A robot vacuum drags this part over hard floors to wipe them. It takes its water from the tank above, and the owner peels it off to wash it. Datum: robot's centre on the floor, y rearward.

- The tank's flat underside is at z 4.5. Its edge runs through x ±126 at y 86, ±128 at 96 and ±141 at 103, then along a 175 mm radius.
- Four hook-and-loop pads, 50 x 16, hold it: at (±85, 110), (0, 100) and (0, 140). They take 1 mm of the height.
- Wiping pile and edge binding are sewn on below and need 0.5 mm.
- Two wicks at (±40, 120) reach down to z 3.2.
- A support roller's mount hangs in the way at the rear: about 23 mm wide at y 157, 38 at the rim.
- 50,000 a year, plus spares.

The height decides the thickness: 4.5 less 1 for the fastening pads and 0.5 for pile and binding leaves 3 mm. Its upper face then lies at z 3.5, so the wicks press 0.3 mm into it and the water passes by contact. A thinner cloth, held at that height by the pads, wouldn't press on the floor.

I choose an absorbent microfibre, because it spreads the water sideways from two small wicks and stands washing. It's cut flat on a steel-rule die.

The outline follows the tank but stands 0.5 mm beyond it, so the cloth wipes as wide as the tank allows and its hard edge stays covered. At the rear a notch 25 mm wide at its front, opening toward the rim, goes round the roller's mount with 1 mm to spare. The corners where the notch meets the rim are rounded to 7 mm, so that binding can be sewn round them.

The model, in OpenSCAD:

```openscad
// Cloth. x and y are the robot's; z 0 is the cloth's underside, which lies 0.5 mm above the floor.

$fn = 96;

BODY_R = 175;
TANK_Y = 86;
TANK_SHOULDER = [[126, TANK_Y, 4], [128, 96, 6], [141, 103]]; // x, y, radius
TANK_TIP_R = 7;
CLOTH = 3;
CLOTH_GROW = 0.5;
CLOTH_NOTCH = [[22, 176], [12.5, 156, 10]]; // x, y, radius
CLOTH_TIP_R = 7;

function xy(c) = [c[0], c[1]];

// The point that lies d past b on the line from a.
function beyond(a, b, d) = xy(b) + d * (xy(b) - xy(a)) / norm(xy(b) - xy(a));

// A polygon from the corners of its right half.
module symmetric(corners) {
    polygon(concat(
        [for (c = corners) xy(c)],
        [for (i = [len(corners) - 1 : -1 : 0]) [-corners[i][0], corners[i][1]]]
    ));
}

module round_outer(r) {
    offset(r = r) offset(delta = -r) children();
}

module round_inner(r) {
    offset(r = -r) offset(delta = r) children();
}

// The sides run on below TANK_Y, where cloth_outline trims them.
module tank_outline() {
    foot = beyond(TANK_SHOULDER[1], TANK_SHOULDER[0], 40);
    tip = beyond(TANK_SHOULDER[1], TANK_SHOULDER[2], 40);

    round_outer(TANK_TIP_R)
        intersection() {
            round_inner(TANK_SHOULDER[1][2])
                symmetric([foot, TANK_SHOULDER[1], tip, [tip[0], 2 * BODY_R]]);
            circle(BODY_R, $fn = 720);
        }
}

// The notch runs out well past the rim.
module cloth_notch() {
    round_outer(CLOTH_NOTCH[1][2])
        symmetric([CLOTH_NOTCH[1], beyond(CLOTH_NOTCH[1], CLOTH_NOTCH[0], 40)]);
}

module cloth_outline() {
    round_outer(TANK_SHOULDER[0][2] + CLOTH_GROW)
        intersection() {
            round_outer(CLOTH_TIP_R)
                difference() {
                    offset(delta = CLOTH_GROW) tank_outline();
                    cloth_notch();
                }
            translate([-BODY_R, TANK_Y - CLOTH_GROW])
                square([2 * BODY_R, BODY_R]);
        }
}

linear_extrude(height = CLOTH)
    cloth_outline();
```
